In the base of a robot arm, a loose piece passes the blow of a turning tooth on to rubber buffers. It lies in a ring-shaped groove and slides a little either way. Heights start at the groove's floor.

- Groove: mean radius 61.8 mm, 8.5 wide, 20 deep, opening into a channel above.
- Buffers: 8 mm in diameter and 20 tall, a row on each side; the facing pair leaves 28 mm between them.
- Tooth: passes at height 21 to 29, radius 58.5 to 65.8, and is a wedge, 8.2 mm wide at the inner radius and 10.6 at the outer. It must travel at least 170° each way from the point opposite before it touches.
- A turning flange closes the top at height 29.
- Load: 12 kN along the circle, from either side, in a crash.
- The piece must not climb out when struck.
- Quantity: 1,500 a year.

A flat plate standing on edge does this, and a laser cuts it complete from quenched and tempered 42CrMo4. The groove is curved and the plate is straight: at 28 mm long and 6 thick its outer corners reach radius 65.5, inside the groove's 66.05.

The foot fills the 28 mm between the buffers. Above it stands a horn. For 170° of travel it may be about 12 mm wide; I make it 11, and the tooth touches at 170.6°. The force acts 4.25 mm above the horn's root, so bending is 12,000 × 4.25 / (6 × 11² / 6) = 420 MPa, which this steel bears.

A blow near the top tries to tip the piece and lift the shoulder on the struck side. The tooth itself lies over that shoulder, 0.5 mm above it, and the flange is 0.5 mm above the horn, so nothing else need hold it. Corners are rounded 0.5.

The model, in build123d:

```python
"""Stop dog, drawn lying flat: y is the height above the groove's floor, z the thickness. RING_TOP and J1_SEAT are heights above the robot's mounting face."""

from collections import namedtuple
from build123d import *

Z = Vector(0, 0, 1)
Buffer = namedtuple("Buffer", "d length seat")
BUFFERS = {1: Buffer(8, 20, 8.5), 2: Buffer(12, 12, 13), 3: Buffer(10, 8, 10.1)}  # polyurethane, at the stops of these axes
RING_TOP = 188
J1_SEAT = 170
CHANNEL_DEPTH = 8
DOG_T = 6
DOG_FOOT = 28
DOG_HORN = 11
DOG_PLAY = 0.5
Hollow = namedtuple("Hollow", "od flange pcd bolts thread body depth out_z in_z bore shaft out_d out_pcd in_d in_pcd")
HOLLOW_25 = Hollow(115, 9, 102, 12, 4, 90, 27.5, 21, -33.5, 29, 35, 76, 57, 42, 35.5)


def left_right(half):
    return half + [(-u, v) for u, v in reversed(half)]


def outline(corners, radius=0):
    turning = sum(a[0] * b[1] - b[0] * a[1] for a, b in zip(corners, corners[1:] + corners[:1]))
    with BuildSketch() as shape:
        Polygon(*(corners if turning > 0 else corners[::-1]), align=None)
        if radius:
            fillet(shape.vertices(), radius)
    return shape.sketch


def discs(d, spots=((0, 0),)):
    with BuildSketch() as shape:
        with Locations(*spots):
            Circle(d / 2)
    return shape.sketch


ADD = Mode.ADD
CUT = Mode.SUBTRACT


def extrude_z(sketch, z0, z1, mode=ADD):
    extrude(Plane.XY.offset(min(z0, z1)) * sketch, abs(z1 - z0), dir=Z, mode=mode)


CHANNEL_FLOOR = RING_TOP - CHANNEL_DEPTH
DOG_FLOOR = CHANNEL_FLOOR - BUFFERS[1].length
J1_OUTPUT = J1_SEAT + HOLLOW_25.out_z
J1_FLANGE_BOTTOM = J1_OUTPUT - 2
STRIKER_BOTTOM = J1_FLANGE_BOTTOM - CHANNEL_DEPTH
Sheet = namedtuple("Sheet", "blank thickness threads")  # threads: (size, places)


def stop_dog():
    """In the groove it stands on its foot. The J1 flange keeps it in its groove, and the striker's tooth lies over the shoulder that would lift."""
    shoulder, top = STRIKER_BOTTOM - DOG_PLAY - DOG_FLOOR, J1_FLANGE_BOTTOM - DOG_PLAY - DOG_FLOOR
    return Sheet(outline(left_right([(DOG_FOOT / 2, 0), (DOG_FOOT / 2, shoulder), (DOG_HORN / 2, shoulder), (DOG_HORN / 2, top)]), DOG_PLAY), DOG_T, [])


sheet = stop_dog()

with BuildPart() as piece:
    extrude_z(sheet.blank, 0, sheet.thickness)
    for d, spots in sheet.threads:
        extrude_z(discs(d, spots), 0, sheet.thickness, CUT)

result = piece.part
```
